The cargo bed of an off-road carrier has fold-down side boards. The longer board is a 2 mm steel skin, 1,741 mm long, stiffened along its top and bottom edges by this part.

- The finished board is 198 mm high over both stiffeners.
- They lie on the skin's inner face, toward the cargo, and may take up to 35 mm of the bed's width.
- Screws through the skin, 37 mm below the board's top, have heads 11 mm across on the inner side.
- When shut, the top edge is held at its front end by the body and at its rear end by the next board.
- Leaning cargo on a 30% side slope presses each stiffener outward with 0.52 kN, spread along it.
- Mud, rain and stones.
- Four a vehicle, 600 a year.

Held at its ends, the upper stiffener is a beam with a spread load: 520 x 1.741 / 8 = 113 N m. Square tube of 25 x 25 x 1.5 mm has a section modulus of about 970 mm³, so it sees 116 MPa. Mild steel S235 bears that twice over. The middle bows by about 14 mm if the skin's help is left out. The rear end's give is to be tested.

A flat bar of the same 25 mm depth and weight would be only about 5.4 mm high, and would twist easily. The closed tube keeps the board from winding when it is lifted by one corner.

At 25 mm high the tube ends 6.5 mm above the screw heads, and it takes 25 mm of the bed's width.

It is sawn square to the skin's full length, 1,741 mm. There are no holes, and one piece serves top and bottom, left and right.

The part in CadQuery (millimetres):

```python
"""Long board rail."""

import cadquery as cq


def box_section(width, height, wall, length):
    """Cold-formed hollow section along x, about its middle."""
    outer = (
        cq.Workplane("YZ")
        .rect(width, height)
        .extrude(length / 2, both=True)
        .edges("|X")
        .fillet(2 * wall)
    )
    inner = (
        cq.Workplane("YZ")
        .rect(width - 2 * wall, height - 2 * wall)
        .extrude(length / 2, both=True)
        .edges("|X")
        .fillet(wall)
    )
    return outer.cut(inner)


BED_X = 787
BOARD_TUBE = 25
BOARD_WALL = 1.5
BOARD_SPLIT = 2541
LONG_BOARD = (BED_X + 10, BOARD_SPLIT - 3)
LONG = LONG_BOARD[1] - LONG_BOARD[0]

result = box_section(BOARD_TUBE, BOARD_TUBE, BOARD_WALL, LONG)
```
